Three leads, the thickest 1.9 mm, run in an open channel along each side of a drone's body. Design the cover that hides them and keeps them in. Dealers take it off when they change an arm, with a thin pin at most, so no loose fasteners.

Datum: mid-length of the channel, its mid-height, and depth measured outward from the body wall's inner face. The channel's floor is at depth 0.7 mm. Its two flanges are 14 mm apart and reach out to 15.5 mm, and to 17.5 mm within 13 mm of the middle. Each flange has a 2.5 mm hole at 27 mm either side of the middle, at depth 9.5 mm. The leads lie between depths 1 and 3 mm, within 2.7 mm of mid-height. The arm ends leave 86.2 mm of length between them. It sees rain, sun and vibration. Two per drone, 600 a year.

The flanges already have holes, so the cover can snap into them with springs of its own. It is a shallow trough, open toward the leads and at both ends, printed from nylon powder in PA12. PA12 is tough enough for repeated snapping, and 600 a year is too few for a mould.

It is 86 mm long and 13.6 mm high, which leaves 0.2 mm to each flange. The walls are 0.9 mm. Four fingers are cut free by 0.7 mm slits, each with a barb that stands 0.7 mm proud. To pass the flange a barb must give 0.5 mm. Over 10 mm of finger that strains the root by 1.5 x 0.9 x 0.5 / 10² = 0.7%, which PA12 takes. The barbs are ramped on the side that goes in first and steep behind; a pin through the flange's holes pushes them back. They are 1.9 mm across, which leaves 0.3 mm all round in the 2.5 mm holes, since powder printing holds about 0.2 mm. With barbs 2.4 mm across, and so only 0.05 mm all round, some covers wouldn't snap in, and as the trough already stands on the channel's floor, pushing harder wouldn't help. The cover can lift by the 0.3 mm, too little to let a lead out. Two small ribs stand on the outside, 24.5 mm apart, and end inside the flanges' edge.

The model, in CadQuery:

```python
"""Cable strip. Snaps between the flanges over the rear arm's leads; z points outward."""

import cadquery as cq

WEB_T = 0.7
FLANGE_GAP = 14
LOBE_DEPTH = 17.5
TAB_X = 13
SNAP_X, SNAP_DEPTH, SNAP_HOLE = 27, 9.5, 2.5
STRIP_L, STRIP_DEPTH, STRIP_RIB, STRIP_WALL = 86, 11.5, 1.5, 0.9
SNAP_BARB, SNAP_ARM, SNAP_SLIT = 0.7, 10, 0.7
LOW = (True, True, False)


def grid(size):
    return [(i * size[0] / 2, j * size[1] / 2) for i in (-1, 1) for j in (-1, 1)]


half, r = FLANGE_GAP / 2 - 0.2, SNAP_HOLE / 2 - 0.3  # powder printing holds 0.2
room = half - STRIP_WALL
foot, tip, under = SNAP_X - SNAP_ARM, SNAP_X + r + 0.2, SNAP_DEPTH - r - 0.2

ramp = cq.Face.makePlane(basePnt=(0, -r, 0), dir=(0, -SNAP_BARB, 1.5 * r))
barb = cq.Workplane("XY").cylinder(SNAP_BARB, r, centered=LOW).split(ramp).solids(">Y")

ribs = (
    cq.Workplane("XY")
    .workplane(offset=STRIP_DEPTH)
    .rarray(2 * TAB_X - STRIP_RIB, 1, 2, 1)
    .rect(STRIP_RIB, 2 * half)
    .extrude(LOBE_DEPTH - 0.5 - STRIP_DEPTH)
)
channel = cq.Workplane("XY").box(2 * STRIP_L, 2 * room, STRIP_DEPTH - STRIP_WALL, centered=LOW)
slits = (
    cq.Workplane("XY")
    .workplane(offset=under - SNAP_SLIT)
    .rarray(foot + tip + SNAP_SLIT, room - SNAP_SLIT + half, 2, 2)
    .rect(tip + SNAP_SLIT - foot, STRIP_WALL + SNAP_SLIT)
    .extrude(STRIP_DEPTH)
)
arms = (
    cq.Workplane("XY")
    .workplane(offset=under)
    .rarray(foot + tip, room + half, 2, 2)
    .rect(tip - foot, STRIP_WALL)
    .extrude(STRIP_DEPTH - under)
)

strip = (
    cq.Workplane("XY")
    .workplane(offset=WEB_T)
    .box(STRIP_L, 2 * half, STRIP_DEPTH - WEB_T, centered=LOW)
    .union(ribs)
    .cut(channel)
    .cut(slits)
    .union(arms)
)
for e, s in grid((2, 2)):
    side = cq.Plane(origin=(e * SNAP_X, s * half, SNAP_DEPTH), xDir=(-s, 0, 0), normal=(0, s, 0))
    strip = strip.union(cq.Workplane(obj=barb.val().moved(side.location)))

result = strip
```
